On each side of a tracked robot one driven sleeve turns two moulded wheels, one for the main track and one for the flipper track. This part joins both wheels to the sleeve.

- Datum: the sleeve's 28 mm shoulder; distances run outward.
- Sleeve: 24.97 mm in diameter, with a 3 x 3 x 16 mm key centred at 10 mm that stands out 1.2 mm. A circlip sits at 20.5 mm.
- Main wheel: 3.5 mm web, outer face at 9 mm. Flipper wheel: 3.5 mm web, inner face at 17 mm. Both have a 33.2 mm centre hole.
- Each wheel has three M4 x 12 screws on a 42 mm circle, the two sets 60 degrees apart. Each screw stands in a bush with an 8.5 mm flange and has 7.7 mm left beyond the web.
- Torque: 4 N m at peak.
- 400 a year, outdoors.

The two webs face each other 8 mm apart, so a single flange between them can carry both wheels. It is 54 mm across and 8 mm thick, which takes the full 7.7 mm of every screw. Six M4 threads go through it on the 42 mm circle, used alternately from either side.

A 33 mm spigot on each side centres the wheels, so the screws only clamp. It cannot be much larger: the screw bushes' flanges reach in to 21 - 4.25 = 16.75 mm radius, 0.25 mm from the spigot.

The body is 20.5 mm long and fills the space between shoulder and circlip. The bore is 25 mm with a 3 mm keyway, 1.4 deep, broached right through. At 4 N m the key carries 4 / 0.0125 = 320 N. On 13 mm of straight flank, 1.2 high, that is 21 MPa.

All of it is round except keyway and threads, so it is turned, in 7075-T6 for the sake of the threads.

The part in build123d (millimetres):

```python
"""Wheel hub."""

import math
from build123d import *

UP = (Align.CENTER, Align.CENTER, Align.MIN)
MAIN_W, MAIN_Z = 52, 93
FLIPPER_W, FLIPPER_Z = 24, 137
MAIN_WHEEL_W = MAIN_W - 2
FLIPPER_WHEEL_W = FLIPPER_W - 2
WEB_T = 3.5


def polar(r, degrees):
    return r * math.cos(math.radians(degrees)), r * math.sin(math.radians(degrees))


SLEEVE_BEARING = (25, 37, 7)  # 6805
WHEEL_HUB_Z, WHEEL_HUB_D, WHEEL_FLANGE_D, WHEEL_PCD = 109, 33, 54, 42
WHEEL_FLANGE_Z = (MAIN_Z + MAIN_WHEEL_W / 2, FLIPPER_Z - FLIPPER_WHEEL_W / 2)
WHEEL_HUB_END = WHEEL_FLANGE_Z[1] + WEB_T
SPROCKET_SCREWS = [polar(WHEEL_PCD / 2, a) for a in (0, 120, 240)]
ROOT_SCREWS = [polar(WHEEL_PCD / 2, a) for a in (60, 180, 300)]
KEY_DEPTH = {3: (1.8, 1.4)}  # DIN 6885: in the shaft, in the hub
HUB_KEY = (3, 16, 119)


def chamfered(steps, inward):
    """Points (diameter, z) of a turned outline. A third number chamfers that corner; inward is -1 outside and 1 in a bore."""
    points = []
    for k, (d, z, *c) in enumerate(steps):
        if not c:
            points.append((d, z))
        elif k + 1 < len(steps) and steps[k + 1][0] == d:
            points += [(d + 2 * inward * c[0], z), (d, z + c[0])]
        else:
            points += [(d, z - c[0]), (d + 2 * inward * c[0], z)]
    return points


def turned(outside, inside=None, grooves=()):
    """A turned body about Z. grooves: (diameter, z, width) on the outside."""
    outer = chamfered(outside, -1)
    inner = chamfered(inside, 1) if inside else [(0, outer[0][1]), (0, outer[-1][1])]
    with BuildPart() as body:
        with BuildSketch(Plane.XZ) as section:
            Polygon(*[(d / 2, z) for d, z in outer + inner[::-1]], align=None)
            for d, z, w in grooves:
                with Locations((d / 2, z)):
                    Rectangle(d, w, align=(Align.MIN, Align.MIN), mode=Mode.SUBTRACT)
        revolve(section.sketch, Axis.Z)
    return body.part


def tube(d, length, c=0.3, z=0):
    return [(d, z, c), (d, z + length, c)]


def keyway_in_hub(bore, width, length):
    with BuildPart() as slot:
        Box(bore / 2 + KEY_DEPTH[width][1], width, length, align=(Align.MIN, Align.CENTER, Align.MIN))
    return slot.part


WHEEL_HUB_L = WHEEL_HUB_END - WHEEL_HUB_Z
WHEEL_FLANGE_AT, WHEEL_FLANGE_T = WHEEL_FLANGE_Z[0] - WHEEL_HUB_Z, WHEEL_FLANGE_Z[1] - WHEEL_FLANGE_Z[0]
WHEEL_HUB = ([(WHEEL_HUB_D, 0, 0.5), (WHEEL_HUB_D, WHEEL_FLANGE_AT), *tube(WHEEL_FLANGE_D, WHEEL_FLANGE_T, 0.4, WHEEL_FLANGE_AT), (WHEEL_HUB_D, WHEEL_FLANGE_AT + WHEEL_FLANGE_T), (WHEEL_HUB_D, WHEEL_HUB_L, 0.5)],
             tube(SLEEVE_BEARING[0], WHEEL_HUB_L))

blank, keyway = turned(*WHEEL_HUB), keyway_in_hub(SLEEVE_BEARING[0], HUB_KEY[0], WHEEL_HUB_L)
with BuildPart() as hub:
    add(blank)
    add(keyway, mode=Mode.SUBTRACT)
    with Locations(*SPROCKET_SCREWS, *ROOT_SCREWS):
        Cylinder(4 / 2, WHEEL_HUB_L, align=UP, mode=Mode.SUBTRACT)

result = hub.part
```
